Wanted: the upright shaft that carries a mower's rotor below the deck and its belt pulley above; 600 a year. Heights are from the deck's top.

- Two ball bearings with 25 mm bores, 15 mm wide. Their inner rings start at +2 mm, going up, and at -21 mm, going down.
- Pulley: 20 mm bore, from +17 to +67 mm. Blade hub with carrier: 20 mm bore, from -36 to -64.5 mm. Both have keyways for 6 × 6 × 18 mm keys.
- An M8 × 16 bolt with a 4 mm washer at each end must clamp everything on it tight.
- Torque: 17 N m at 3270 rpm.
- Belt pull: 700 N, at up to +52 mm.
- Pulley and hub must come off for repair in the field, after seasons in wet grass.

Everything on the shaft is clamped against one collar, 30 mm across, that fills the space between the bearings. Tightening an end bolt presses pulley or hub, inner ring and collar together. For that, the shaft must never touch first: the journals are 14.5 mm long against the bearings' 15, and the ends stop 1 mm inside the pulley and 1.5 mm inside the carrier.

The journals are 25.01 mm, a light press. The ends are 19.97 mm, so that pulley and hub slide off for repair. Rust would soon fill that gap of 0.015 mm a side and lock them, so both go on with anti-seize paste.

The belt stresses the shaft most where it steps down to 20 mm, at +16.5 mm: 700 N × 35.5 mm gives 32 MPa. C45 takes that with room for the step's notch effect. Both keyseats are 3.5 mm deep and on the same side. The spindle is turned and tapped from each end, keyseated on the mill, and zinc plated against rust. 8 µm of zinc adds 0.016 mm to a diameter. The journals are therefore masked, as their grip would grow from 0.01 to 0.026 mm, and the ends are turned to 19.954 mm, to reach 19.97 mm with the zinc.

The model, in CadQuery:

```python
"""Spindle. Heights are from the deck's top."""

import cadquery as cq

SIDES = (1, -1)  # up from the lower end, down from the upper end
SLIP = 0.03
JOURNAL_GRIP = 0.01
SPINDLE_BEARING = (25, 52, 15)
SPINDLE_D, SPINDLE_KEY, SPINDLE_ENDS, SPINDLE_KEY_Z = 20, (6, 6, 18), (-63, 66), (-49, 41)  # heights from the deck's top
SPINDLE_SEATS, END_THREAD = (-21, 2), (8, 14)


def turn(profile):
    """Revolves a profile of (radius, height) about the z axis."""
    return cq.Workplane("XZ").polyline(profile).close().revolve(360, (0, 0, 0), (0, 1, 0))


def key_depth(key):
    """How deep a parallel key sits in its shaft."""
    return key[1] / 2 + 0.5


def keyseat(d, key, heights):
    """Keyseats on the +x side of a shaft along z."""
    start = d / 2 - key_depth(key)
    return (
        cq.Workplane("YZ", origin=(start, 0, 0))
        .pushPoints([(0, z) for z in heights])
        .slot2D(key[2], key[0], 90)
        .extrude(d - start)
    )


def tapped_end(d, pitch, face, way, depth):
    """A blind thread on the axis, with the drill's run-out and point behind it."""
    core, floor = (d - pitch) / 2, depth + 3 * pitch
    return turn([
        (0, face),
        (d / 2, face),
        (d / 2, face + way * depth),
        (core, face + way * depth),
        (core, face + way * floor),
        (0, face + way * (floor + 0.6 * core)),
    ])


SPINDLE_COLLAR_D, SPINDLE_JOURNAL = 30, SPINDLE_BEARING[2] - 0.5

journal, end = (SPINDLE_BEARING[0] + JOURNAL_GRIP) / 2, (SPINDLE_D - SLIP) / 2
halves = [
    [(SPINDLE_COLLAR_D / 2, seat), (journal, seat), (journal, seat + way * (SPINDLE_JOURNAL - 0.5)), (journal - 0.5, seat + way * SPINDLE_JOURNAL),
        (end, seat + way * SPINDLE_JOURNAL), (end, tip - way * 0.5), (end - 0.5, tip), (0, tip)]
    for seat, tip, way in zip(SPINDLE_SEATS, SPINDLE_ENDS, (-1, 1))
]
spindle = turn([*halves[0][::-1], *halves[1]])
spindle = spindle.cut(keyseat(SPINDLE_D, SPINDLE_KEY, SPINDLE_KEY_Z))
for tip, way in zip(SPINDLE_ENDS, SIDES):
    spindle = spindle.cut(tapped_end(END_THREAD[0], 1.25, tip, way, END_THREAD[1]))

result = spindle
```
